- Carries the front bearing and oil seal of a drive tube in a robot's wrist, and closes the wrist's oil bath toward the forearm.
- Distances in mm, back from the apex of the mitre gears.
- Tube: 15 across, with a circlip behind the bearing, 18.7 across and about 22 over its lugs.
- Ball bearing 15 × 32 × 9, at 44 to 53; oil seal 15 × 28 × 7, at 57 to 64.
- Wrist body: cast aluminium, bore 48 H7 as far back as 154, then a recess of 63 to its rear face at 159.
- A gear unit's output face is bolted against that rear face. It has a centring recess, 44 across and 4 deep.
- The gear's thrust pushes the bearing backward, away from the apex, or more weakly forward when the torque reverses. Tooth force is about 75 N at peak.
- Oil on the gear side; the forearm must stay dry.
- 20 needed each year.

The two neighbours are bolted together anyway, so the holder needs no screws. Its flange, 62 mm across and 5 mm thick, fills the recess and is trapped between them. A 3 mm spigot centres it in the gear unit, and the 48 mm barrel centres it in the wrist. Flange and recess are both nominally 5 mm, and with ±0.1 mm on each the flange could lie 0.2 mm loose, which upsets the gear mesh, or stand 0.2 mm proud and keep the wrist off the gear unit. So the wrist body is machined first, and each flange is turned to the measured depth of its own recess, less 0 to 0.02 mm. It then never stands proud, and lies at most 0.02 mm loose. Holder and wrist body are marked as a pair; a spare holder comes with its flange 5.2 mm thick, to be turned down to suit its wrist.

Inside, a 28 mm bore takes the seal and lets the circlip pass. It opens to 32 mm for the bearing, and the 2 mm shoulder behind the bearing takes the gear's thrust back to the flange. Retaining compound holds the bearing against the weaker forward pull. An O-ring groove round the barrel, 70 mm from the apex, stops oil on the outside.

What matters is that the bearing runs true to the barrel, because the gear mesh depends on it. Both are turned in one chucking. I use 6061-T6: the forces are small, the thinnest wall is 8 mm, and it grows with heat much like the cast body around it.

The part in FreeCAD (millimetres):

```python
"""Pinion holder. Its axis is z, with the apex of the mitre gears at z = 0; distances back from there are negative."""

import FreeCAD as App
import Part
from FreeCAD import Vector

FOREARM = 860
LEAD_IN = 0.5
PILOT_PLAY = 0.04


def both(v, middle=0):
    return middle - v, middle + v


A4_GEAR_TOP = 21
FLARE_X = 680
BEARINGS = {"6002": (15, 32, 9)}
MITRE_SHIM = (21, 15.1, 1.5)
A5_SEAL = (28, 15, 7)
HOLDER_RING_X = -70
TUBE_MITRE_BACK = 42.5  # of its hub, from the apex
WRIST_REAR = FLARE_X + A4_GEAR_TOP - FOREARM
# The flange's 5 is nominal: it is turned to the measured depth of its recess in the wrist body, less 0 to 0.02
HOLDER_D, HOLDER_FLANGE, HOLDER_SPIGOT, HOLDER_FRONT = 48, (62, 5), 44, -TUBE_MITRE_BACK - MITRE_SHIM[2]


def spun(profile):
    """Revolves corners (r, z) about z."""
    points = [Vector(r, 0, z) for r, z in profile]
    face = Part.Face(Part.makePolygon(points + points[:1]))
    return face.revolve(Vector(0, 0, 0), Vector(0, 0, 1), 360)


def stepped(z, steps, inside=False, edge=LEAD_IN):
    """The corners (r, z) of a shaft or bore that starts at z and has steps (d, up to z), with lead-ins on its standing edges."""
    way, corners = -1 if inside else 1, []
    for k, (d, end) in enumerate(steps):
        low, high = [not 0 <= n < len(steps) or (d - steps[n][0]) * way > 3 * edge for n in (k - 1, k + 1)]
        corners += [(d / 2 - way * edge, z), (d / 2, z + edge)] if low else [(d / 2, z)]
        corners += [(d / 2, end - edge), (d / 2 - way * edge, end)] if high else [(d / 2, end)]
        z = end
    return corners


def turned(outside, inside):
    return spun(outside + inside[::-1])


def groove(d, z0, z1):
    base = Vector(0, 0, z0)
    return Part.makeCylinder(d / 2 + 6, z1 - z0, base).cut(Part.makeCylinder(d / 2, z1 - z0, base))


HOLDER_GROOVE = HOLDER_D - 3.2, *both(1.4, HOLDER_RING_X)
PINION_HOLDER = (stepped(WRIST_REAR - 3, [(HOLDER_SPIGOT - PILOT_PLAY, WRIST_REAR), (HOLDER_FLANGE[0], WRIST_REAR + HOLDER_FLANGE[1]), (HOLDER_D - PILOT_PLAY, HOLDER_FRONT)]),
                 stepped(WRIST_REAR - 3, [(A5_SEAL[0], HOLDER_FRONT - BEARINGS["6002"][2]), (BEARINGS["6002"][1], HOLDER_FRONT)], True))

part = turned(*PINION_HOLDER)
part = part.cut(groove(*HOLDER_GROOVE))

result = part
Part.show(result)
```
